Oil must stay in, and sand out, where a cover closes the gears in each side of a robot's wrist. Design the seal between them.
- Datum: the tilt axis; x runs forward.
- Cover outline: 87 mm radius round the datum, drawn in to ±66 mm at x −120, then ±60 mm wide back to x −188.
- Three overlapping gear pockets: 142 mm across at x 0, 70 at −96, 74 at −141.
- M5 screws at x/z 73/±29, 27/±74, −36/±73, −97/±53 and −172/±48; 8 mm dowels at −68/±56.
- Fitted gap 0.8 mm, both faces milled.
- The cover also steadies a gear pin, so it must sit firmly.
- 2,400 a year, two for each robot.

The cover has to sit firmly, which rules out thick, soft foam. A 1 mm sheet of NBR, squeezed to 0.8, fills the gap, stands gear oil and gives little under the screws.

The outline is the cover's own. The three pockets merge into one window, so a single band runs round all the gears. It is 16 mm wide at the front and 10 at the rear end. The 5.5 mm screw holes leave at least 4.8 mm of rubber on the oil side. The dowel holes are 8.5 mm, so the dowels place the cover and the rubber doesn't fight them.

A steel-rule die cuts it in one stroke. It is symmetrical about the x axis, so the same piece fits both sides of the wrist.

CAD program (CadQuery, mm):

```python
"""Wrist gasket, drawn flat: the brief's z is y here, and the thickness runs along z."""

import math
import cadquery as cq

FOREARM_LENGTH = 960
CLEAR = {3: 3.4, 4: 4.5, 5: 5.5, 6: 6.6, 8: 9, 10: 11, 12: 13.5, 16: 18}
COVER_DOWEL = (8, 20)
JOINT_X = 770
FORK_R = 89
FORK_X = JOINT_X - FOREARM_LENGTH
WRIST_WHEEL, IDLER, CROSS_PINION = 66, 30, 15  # tooth counts, module 2
IDLER_X = -(WRIST_WHEEL + IDLER)
CROSS_X = IDLER_X - (IDLER + CROSS_PINION)
WRIST_POCKETS = [(0, 142), (IDLER_X, 70), (CROSS_X, 74)]  # x, diameter
WRIST_GASKET_T = 1
WRIST_COVER_STEP_X = -120
WRIST_COVER_SCREWS = [(x, z * side) for x, z in ((73, 29), (27, 74), (-36, 73), (-97, 53), (-172, 48)) for side in (1, -1)]
WRIST_COVER_DOWELS = [(-68, 56), (-68, -56)]


def round_end(radius, u, v, thick):
    """A disc about the origin, drawn out along its tangents to an edge at u (on the -x side) from -v to v."""
    angle = math.atan2(v, u) - math.acos(radius / math.hypot(u, v))
    x, y = radius * math.cos(angle), radius * math.sin(angle)
    return (
        cq.Workplane("XY")
        .moveTo(x, y)
        .lineTo(u, v)
        .lineTo(u, -v)
        .lineTo(x, -y)
        .threePointArc((radius, 0), (x, y))
        .close()
        .extrude(thick)
    )


shield = round_end(FORK_R - 2, WRIST_COVER_STEP_X, 66, WRIST_GASKET_T).edges("|Z").edges("<X").fillet(12)

left, right = FORK_X + 2, -60
tail = (
    cq.Workplane("XY")
    .center((left + right) / 2, 0)
    .rect(right - left, 120)
    .extrude(WRIST_GASKET_T)
    .edges("|Z")
    .fillet(14)
)

result = shield.union(tail)
for x, d in WRIST_POCKETS:
    result = result.cut(cq.Workplane("XY").center(x, 0).circle(d / 2).extrude(WRIST_GASKET_T))

dowel_holes = cq.Workplane("XY").pushPoints(WRIST_COVER_DOWELS).circle((COVER_DOWEL[0] + 0.5) / 2).extrude(WRIST_GASKET_T)
screw_holes = cq.Workplane("XY").pushPoints(WRIST_COVER_SCREWS).circle(CLEAR[5] / 2).extrude(WRIST_GASKET_T)
result = result.cut(dowel_holes).cut(screw_holes)
```
